Two of these carry the piston rod of an air-driven oil pump, one at each end of its valve chamber, and keep the air in.

- Rod: hard-chromed steel, 11.86 mm in diameter.
- Seat: an 18 mm bore, 14 mm deep, in a cast aluminium body. Nothing may stand proud of it, as a rubber bumper strikes the face around the upper one.
- Seal: an 11.5 × 2 mm nitrile O-ring, held by this part.
- Air at up to 8 bar on one side.
- The rod makes up to about 300 double strokes a minute of up to 85 mm. The chamber is greased at assembly.
- The guide must stay put without screws.

The pump is built 3,000 times a year, so 6,000 are needed.

At 300 double strokes of 85 mm the rod averages 0.85 m/s, with only the first grease to help. Free-cutting brass runs well on hard chrome and turns quickly from bar.

The outside is 18.05 mm, a 0.05 mm press in the seat. It has to resist only 8 bar on the ring between 18 and 12 mm, about 113 N. The length of 14 mm fills the seat flush.

The bore is 12 mm, which leaves 0.14 mm on the rod before pressing. The press closes part of that, so a tighter bore could pinch.

The O-ring sits in the middle, in a groove 2.8 mm wide and 15.2 mm across, with a 5.6 mm bearing land on each side. The groove leaves 1.67 mm for the 2 mm cord, a squeeze of about 16%. Outside, bore and groove are cut in one chucking, so they share one axis. Both ends are chamfered 0.5 mm to start the press.

The part in OpenSCAD (millimetres):

```openscad
// Rod guide.

$fn = 96;

PRESS_FIT = 0.05;
ROD_D = 12;
GUIDE_D = 18;
GUIDE_L = 14;

end = 0.5;

eps = 0.01;

module relief() {
    translate([0, 0, 5.6])
        cylinder(h = 8.4 - 5.6, d = 15.2);
}

// Solid cylinder with both end edges chamfered
module body() {
    r = (GUIDE_D + PRESS_FIT) / 2;

    rotate_extrude()
        polygon([
            [0, 0],
            [r - end, 0],
            [r, end],
            [r, GUIDE_L - end],
            [r - end, GUIDE_L],
            [0, GUIDE_L]
        ]);
}

difference() {
    body();
    translate([0, 0, -eps])
        cylinder(h = GUIDE_L + 2 * eps, d = ROD_D);
    relief();
}
```
